- Water junction on a pressure washer's suction side: joins the tap feed and the unloader's return flow, and leads both to the pump. 3,000 a year.
- Datum: the centre of the hollow bolt that carries the water into the pump. The bolt leaves 25 mm between the seal on the pump face and its head, plus 0.3 mm of play. It seals with two O-rings, on 23 mm next to the pump and on 23.9 mm next to its head, and is fitted from the head's side.
- Feed fitting: M18 × 1.5, 10.5 mm of thread, its axis through the datum and square to the bolt.
- Return nozzle: 11.9 mm with an O-ring, pointing down. It crosses the feed axis 33 mm from the datum; its tip is 20 mm above that axis and its collar 32.5 mm.
- 17 L/min, up to 10 bar and 60 °C; outdoors.

Only feed pressure reaches this junction, so it doesn't need metal. At 10 bar the eye's wall of about 2.5 mm sees some 5 MPa. I mould it in PA6 with 30% glass, which doesn't corrode and brings the three openings out of one tool.

Straight cores from each opening meet inside. The feed passage narrows with its draft from 12.7 mm behind the thread to 12 mm at the eye, so water moves at 2.2 to 2.5 m/s. The branch for the return nozzle starts at 12.3 mm and tapers slightly as the O-ring goes in.

The eye is 25 mm wide, so the bolt's play remains and the nylon is never clamped, where it would creep and loosen. Its bore is stepped, about 24.5 mm on the head's side and 23.3 mm next to the pump. The first O-ring thus passes the entrance freely and is squeezed only at the end.

The mouth is thickened to 25 mm round the M18 thread, which is cut after moulding.

CAD program (CadQuery, mm):

```python
"""Bypass housing.

The datum, the bolt's centre, lies at BYPASS_EYE = (0, 33, -62), not at the origin.
x runs along the bolt toward the pump, z points up; the return nozzle's axis is x = y = 0.
"""

from math import radians, tan
import cadquery as cq

OUTLET, INLET = (-135, 30), (-122, -32)  # y and z of the pump's outlet and inlet, from the pump's own origin
EYE_W = 25  # width of the eye
UNLOADER_Y = OUTLET[0] - 20
BYPASS_Z, BYPASS_TOP, BYPASS_MOUTH = INLET[1] - OUTLET[1], -31, -26


def drafted(d, length, draft):
    """The radius of a drafted peg at a length from its thick end."""
    return d / 2 - length * tan(radians(draft))


INLET_NOSE = 23
INLET_BODY = 23.9
BYPASS_EYE, BYPASS_EYE_D = (0, INLET[0] - UNLOADER_Y, BYPASS_Z), 30
EYE_BORE = [(INLET_BODY + 1.5, 0), (INLET_BODY + 0.7, 0.7), (INLET_BODY + 0.35, 19), (INLET_NOSE + 0.35, 19.8), (INLET_NOSE + 0.25, EYE_W)]  # stepped, so that the first O-ring passes clear of the inlet's edge

BYPASS_THREAD_D, BYPASS_THREAD_DEPTH = 18, 12.3


def bypass_moulding():
    """The outside, the eye's pin and the two side cores."""
    corner = (0, 0, BYPASS_Z)
    eye_y = BYPASS_EYE[1]

    eye_end = drafted(BYPASS_EYE_D, EYE_W / 2, 1)
    boss = (
        cq.Workplane("XY", origin=BYPASS_EYE)
        .polyline([(-EYE_W / 2, 0), (-EYE_W / 2, eye_end), (0, BYPASS_EYE_D / 2), (EYE_W / 2, eye_end), (EYE_W / 2, 0)])
        .close()
        .revolve(360, (0, 0, 0), (1, 0, 0))
    )
    run = (
        cq.Workplane("XY", origin=corner)
        .polyline([
            (0, BYPASS_MOUTH),
            (25 / 2, BYPASS_MOUTH),
            (25 / 2, BYPASS_MOUTH + 15),
            (19 / 2, BYPASS_MOUTH + 19),
            (19 / 2, eye_y),
            (0, eye_y),
        ])
        .close()
        .revolve(360, (0, 0, 0), (0, 1, 0))
    )
    riser = cq.Workplane("XY", origin=corner).circle(18.5 / 2).extrude(BYPASS_TOP - BYPASS_Z)
    outside = run.union(boss).union(riser)

    eye = (
        cq.Workplane("XY", origin=BYPASS_EYE)
        .polyline([(-EYE_W / 2, 0)] + [(x - EYE_W / 2, d / 2) for d, x in EYE_BORE] + [(EYE_W / 2, 0)])
        .close()
        .revolve(360, (0, 0, 0), (1, 0, 0))
    )
    inlet = (
        cq.Workplane("XY", origin=corner)
        .polyline([
            (0, BYPASS_MOUTH),
            (16.5 / 2, BYPASS_MOUTH),
            (drafted(16.5, 15, 0.5), BYPASS_MOUTH + 15),
            (drafted(13, 15, 0.6), BYPASS_MOUTH + 15),
            (drafted(13, eye_y - BYPASS_MOUTH, 0.6), eye_y),
            (0, eye_y),
        ])
        .close()
        .revolve(360, (0, 0, 0), (0, 1, 0))
    )
    bypass = (
        cq.Workplane("XZ")
        .polyline([
            (0, BYPASS_TOP),
            (12.3 / 2, BYPASS_TOP),
            (drafted(12.3, 12, 0.5), BYPASS_TOP - 12),
            (drafted(11, 12, 1), BYPASS_TOP - 12),
            (drafted(11, BYPASS_TOP - BYPASS_Z, 1), BYPASS_Z),
            (0, BYPASS_Z),
        ])
        .close()
        .revolve(360, (0, 0, 0), (0, 1, 0))
    )
    return outside, eye, inlet, bypass


housing, *cores = bypass_moulding()
for core in cores:
    housing = housing.cut(core)

bypass_thread = (
    cq.Workplane("XZ", origin=(0, BYPASS_MOUTH, BYPASS_Z))
    .circle(BYPASS_THREAD_D / 2)
    .extrude(-BYPASS_THREAD_DEPTH)
)
housing = housing.cut(bypass_thread)

result = housing
```
